- Datum: the outer contact face, z = 0, on the axis of a sealed vacuum capacitor.
- What it does: closes one end of the body and passes 50 A rms at 13.56 MHz from a strap clamped flat on that face.
- Alumina tube: its end face is at z = 5.05, flat from 35.8 to 42.2 mm diameter. The joint is a braze 0.05 mm thick, frozen at 780 °C. The alumina shrinks 0.60 % from there to 20 °C.
- Terminal post, brazed to the inside: a 7.97 mm spigot enters on the axis and ends at z = 0.2, with a small turned corner at its foot. Behind it a flange, 35.2 mm across, seals on a flat land up to 33.6 mm and stiffens the end.
- Loads: 118 N of air pressure and a 150 N push on the end.
- Inside: high vacuum, so no zinc, cadmium or trapped dirt.
- Quantity: 12,000 a year.

The difficult joint is the one to the ceramic. Copper shrinks about 1.48 % from the braze temperature, 0.88 % more than alumina, which is 0.34 mm across this rim. The rim has to yield, so I use oxygen-free copper sheet only 0.8 mm thick, soft after the furnace. The post's flange carries the flat end.

One cup drawn from sheet gives the whole shape, 5 mm high. At 38.5 mm outside, the rim stands well within the ceramic's flat, with room for a fillet on both sides. Its 36.9 mm inside clears the flange by 0.85 mm all round.

The outer corner radius is 2.4 mm, so the inner one is 1.6 mm, twice the sheet, which draws without thinning much. It leaves the inside flat out to 33.7 mm, just enough for the 33.6 mm land.

The centre hole is bored to 8 mm, 0.03 mm over the spigot, and its inner edge is opened to 8.4 mm to clear the spigot's corner. The rim is faced flat for the braze.

CAD program (build123d, mm):

```python
"""End cap."""

from build123d import *

CAP_D = 38.5
CAP_H = 5
CAP_R = 2.4
CAP_T = 0.8  # thin, so that the rim yields to the ceramic
CAP_HOLE = 8
RELIEF = 0.4  # on the hole's inner edge, to clear the post's turned corner


def cup(d, height, wall, corner, hole):
    """A drawn cup with a pierced floor, open toward +z."""
    with BuildPart() as part:
        with BuildSketch():
            Circle(d / 2)
        extrude(amount=height)
        fillet(part.edges().sort_by(Axis.Z)[0], corner)
        offset(amount=-wall, openings=part.faces().sort_by(Axis.Z)[-1])
        Hole(hole / 2)
    return part.part


with BuildPart() as part:
    add(cup(CAP_D, CAP_H, CAP_T, CAP_R, CAP_HOLE))
    with Locations((0, 0, CAP_T)):
        CounterSinkHole(CAP_HOLE / 2, (CAP_HOLE + RELIEF) / 2, CAP_T, 90)

result = part.part
```
